The floor of a benchtop machine stops short of its front wall. This part closes the gap, carries the cooling fan and comes off downwards for access to plugs. Measure x from the centre line, y forward from the floor pan's front edge, z from the pan's underside.

- Pan: M4 threads at y = −7, x = ±48, ±144 and ±240.
- Front wall: inner face at y = 85. Side walls: inner faces at x = ±263.5.
- Fan: 80 × 80 mm, 85 g, standing at z = 0 with its centre at x = 0, y = 42. Its four M4 screws come from above on a 71.5 mm square; its bore is 76 mm.
- Air: 64 m³/h from the room.
- The bench lies 22 mm below z = 0.
- Dry indoor air at 18 to 28 °C; 30 a year.

The part has to span a wide gap, hold a light fan and let air through. A flat 2 mm steel sheet does all three, so it is laser cut, tapped and powder coated, with no folds.

It measures 523 × 98 mm. The rear 14 mm lap under the pan, where six 4.5 mm holes take the screws. The other edges stay free, 2 mm from the side walls and about 1 mm from the front wall, so the plate drops straight out.

The four fan holes are tapped M4, which gives nearly three turns in 2 mm. That is enough for 85 g, and no loose nuts are needed underneath.

Seven slots of 6 × 66 mm, with 3 mm webs, leave about 2,600 mm² open in front of the fan's bore. At 64 m³/h the air passes at about 7 m/s.

The part in FreeCAD (millimetres):

```python
"""Nose plate. Closes the floor under the screen and carries the fan. With the nose over the bench's edge it comes off, and a hand reaches the plugs of screen and buttons.
Here y counts from the machine's rear wall and z from the bench: the pan's front edge lies at y = 576, its underside at z = 22."""

import FreeCAD as App
import Part
from FreeCAD import Vector

BOTH = (-1, 1)
CLEAR = {2.5: 2.9, 3: 3.4, 4: 4.5, 5: 5.5, 6: 6.6, 8: 9}
WIDTH = 533
WALL = 3
CHIN_Y = 664
PAN_Z, PAN_T, PAN_HALF, PAN_Y1, PAN_LAP = 22, 2, WIDTH / 2 - WALL - 2, 576, 14  # LAP: of the nose plate under the pan
FAN_Y, FAN_PITCH = 618, 71.5


def drill(at, d, depth):
    return [Part.makeCylinder(d / 2, depth, point - Vector(0, 0, depth)) for point in at]


def clear(at, d, depth):
    return drill(at, CLEAR[d], depth)


def grid(dx, dy):
    return [Vector(i * dx / 2, j * dy / 2, 0) for i in BOTH for j in BOTH]


def slot(center, length, width, depth):
    """A slot along y, cut down from its center."""
    r = width / 2
    h = length / 2 - r
    a, b = center + Vector(r, -h, 0), center + Vector(r, h, 0)
    c, d = center + Vector(-r, h, 0), center + Vector(-r, -h, 0)
    edges = [
        Part.LineSegment(a, b).toShape(),
        Part.Arc(b, center + Vector(0, h + r, 0), c).toShape(),
        Part.LineSegment(c, d).toShape(),
        Part.Arc(d, center + Vector(0, -h - r, 0), a).toShape(),
    ]
    return Part.Face(Part.Wire(edges)).extrude(Vector(0, 0, -depth))


FAN = Vector(0, FAN_Y, PAN_Z)
NOSE_PLATE_HOLES = [Vector(x, PAN_Y1 - PAN_LAP / 2, PAN_Z) for x in (-240, -144, -48, 48, 144, 240)]

y0, y1 = PAN_Y1 - PAN_LAP, CHIN_Y - WALL - 1
plate = Part.makeBox(2 * PAN_HALF, y1 - y0, PAN_T, Vector(-PAN_HALF, y0, PAN_Z - PAN_T))
corners = [e for e in plate.Edges if e.BoundBox.ZLength > PAN_T / 2]
plate = plate.makeFillet(3, corners)

cuts = clear(NOSE_PLATE_HOLES, 4, PAN_T)
cuts += drill([FAN + spot for spot in grid(FAN_PITCH, FAN_PITCH)], 4, PAN_T)
cuts += [slot(FAN + Vector(9 * i, 0, 0), 66, 6, PAN_T) for i in range(-3, 4)]

result = plate.cut(Part.makeCompound(cuts))
Part.show(result)
```
